- Closes the electronics bay under a plastic mist vessel and carries its two cable sockets.
- Datum: the middle of the vessel's underside, x to the right, y forward. That underside is flat over 280 mm in x and 326 mm in y; its opening is 220 x 260 mm.
- M4 inserts in the vessel at (±128, ±152) and (±128, 0).
- Feet 22 mm across are screwed on through the four corner inserts. The filled vessel's 230 N pass through them.
- Two M16 panel sockets at (±72, 105), each with a nut 19 mm across flats from below.
- A shelf lies 6 mm below the vessel. Under each socket it has a 33 mm hole, and in that a tube of 27 mm bore for the plug, which stands 3 mm above the shelf.
- Disinfectant may drip inside at (0, -12) and (0, 95) and must not collect.
- 500 a year.

A flat cover with round holes needs no tool, so I laser-cut it from 1.5 mm mild steel. Powder coating protects it from the odd drip.

It fills the whole flat of the underside, 280 x 326 mm. The feet decide that: with centres at 152 mm and a radius of 11 mm they reach 163 mm, exactly the plate's edge, so each foot presses on metal all round. The plate then overlaps the opening by 30 mm at the sides and 33 mm at the ends. Under the feet it is simply squeezed between foot and vessel, so the 230 N don't bend it.

Six 4.5 mm holes pass the M4 screws, and two of 16.2 mm take the sockets. Two 8 mm holes lie right under the places that may drip, so liquid leaves before it can spread to the sockets.

The part in CadQuery (millimetres):

```python
"""Atomizer floor; z = 0 is its own underside, 1.5 mm below the vessel's."""

import cadquery as cq

THIN = 1.5
CLEAR = {3: 3.4, 4: 4.5, 5: 5.5, 6: 6.6, 10: 10.5}
PIPE_Y = -12
FAN_Y = 95
BOTTOM = (280, 326)
FEET = [(x, y) for x in (-128, 128) for y in (-152, 152)]
BOTTOM_SCREWS = [(-128, 0), (128, 0)]
SOCKETS = [(-72, 105), (72, 105)]  # clear of what may drip from the fan
DRIP_HOLES = [(0, PIPE_Y), (0, FAN_Y)]


def plate(width, length, t, r, *cuts):
    """A flat rounded plate with patterns of holes, each (points, diameter)."""
    part = cq.Workplane("XY").rect(width, length).extrude(t).edges("|Z").fillet(r)
    for points, d in cuts:
        part = part.cut(cq.Workplane("XY").pushPoints(points).circle(d / 2).extrude(t))
    return part


result = plate(*BOTTOM, THIN, 10, (FEET + BOTTOM_SCREWS, CLEAR[4]), (SOCKETS, 16.2), (DRIP_HOLES, 8))
```
